This piston opens a solvent valve by air; a spring shuts it. Heights are from the valve's mounting face, valve shut, in mm.

- **Poppet below:** top face at 60.5, with an M6 thread 9 deep. Round it lies a 2 mm rubber disc with a 10.2 hole, to be squeezed to 1.6.
- **Guides:** 14.2 bores from 66.5 to 75 and from 88 to 110.
- **Cylinder:** 53 bore from 75 to a ceiling at 88, which must stop the piston after 4 mm of lift.
- **Spring:** 20 inside, 28 outside, lower end at 81. It gives 515 N shut and 710 N open.
- **Air:** 5.5 bar arrives at the closed top of the upper guide and is needed under the piston. The space above the piston is vented.

Solvent vapour may get past the diaphragm. Temperature is 15 to 40 °C, and the valve works day and night. Make 420 a year.

Air must lift the piston against 710 N. The 53 mm bore less the stem's area at both ends leaves 1,898 mm², and 0.55 × 1,898 = 1,044 N.

It is turned in one piece from PVDF rod, which bears solvent vapour. The three seal grooves are cut in one chucking, so they run true. The shut spring's 515 N passes the 10 mm spigot's end, a ring of 50 mm² round the poppet's M6 hole, at up to 10 MPa.

- **Head:** 52.8 across and 8 thick, from 76 to 84, so it meets the ceiling after 4 mm.
- **Spring seat:** a 3 mm deep ring pocket round a 19 mm core, which centres the spring.
- **Air way:** a 3 mm hole down the stem and a 2 mm cross hole just under the head. The air needs no port in the cylinder.
- **Seals:** 3 mm cord on the head and 2 mm on the stem, squeezed about 12%.
- **Lower end:** an M6 stud below a 10 mm spigot. The spigot is 1.6 high and bears on the poppet, which sets the rubber's squeeze.

The part in CadQuery (millimetres):

```python
"""Valve piston."""

import cadquery as cq

RIM_Z = 62
PISTON_Z = 76
PISTON_T = 8
PISTON_BORE = 53
STEM_D = 14
VALVE_STROKE = 4
STEM_TOP = 104
SPRING_Z = 81
SPRING_ROOM = (19, 36)
STEM_RINGS, STEM_GROOVE, PISTON_GROOVE = (68.5, 99), (10.7, 2.6), (47.7, 4)  # root and width
HUB_Z = RIM_Z - VALVE_STROKE / 2
FOIL = 0.5
BACKER_CLAMPED = 1.6
DIAPHRAGM_STACK = FOIL + BACKER_CLAMPED
HUB_D = 10
STUD_D = 6
STUD_L = 8
AIR_WAY_Z = PISTON_Z - 1.2


def ring(inner, outer, z0, z1):
    return cq.Workplane("XY", origin=(0, 0, z0)).circle(outer / 2).circle(inner / 2).extrude(z1 - z0)


def seal_groove(groove, z):
    root, width = groove
    return ring(root, root + 2 * width, z - width / 2, z + width / 2)


r, stem, stud, foot, top = PISTON_BORE / 2 - 0.1, STEM_D / 2, STUD_D / 2, HUB_Z + DIAPHRAGM_STACK, PISTON_Z + PISTON_T
spigot = HUB_Z + FOIL  # it bears on the poppet, and sets the backer's squeeze

part = (
    cq.Workplane("XZ")
    .moveTo(0, spigot - STUD_L)
    .lineTo(stud - 0.7, spigot - STUD_L)
    .lineTo(stud, spigot - STUD_L + 0.7)
    .lineTo(stud, spigot)
    .lineTo(HUB_D / 2, spigot)
    .lineTo(HUB_D / 2, foot)
    .lineTo(stem - 0.5, foot)
    .tangentArcPoint((stem, foot + 0.5), relative=False)
    .lineTo(stem, PISTON_Z)
    .lineTo(r, PISTON_Z)
    .lineTo(r, top)
    .lineTo(stem, top)
    .lineTo(stem, STEM_TOP - 1)
    .lineTo(stem - 1, STEM_TOP)
    .lineTo(0, STEM_TOP)
    .close()
    .revolve(360, (0, 0, 0), (0, 1, 0))
)
part = part.cut(ring(STUD_D - 1.3, STEM_D, spigot - 1.5, spigot))
part = part.cut(ring(*SPRING_ROOM, SPRING_Z, top))
part = part.cut(seal_groove(PISTON_GROOVE, PISTON_Z + PISTON_T / 2))
for z in STEM_RINGS:
    part = part.cut(seal_groove(STEM_GROOVE, z))

air_way = cq.Workplane("XY", origin=(0, 0, AIR_WAY_Z - 1.2)).circle(3 / 2).extrude(STEM_TOP - AIR_WAY_Z + 1.2)
cross_bore = cq.Workplane("YZ", origin=(0, 0, AIR_WAY_Z)).circle(2 / 2).extrude(STEM_D)
part = part.cut(air_way).cut(cross_bore)

result = part
```
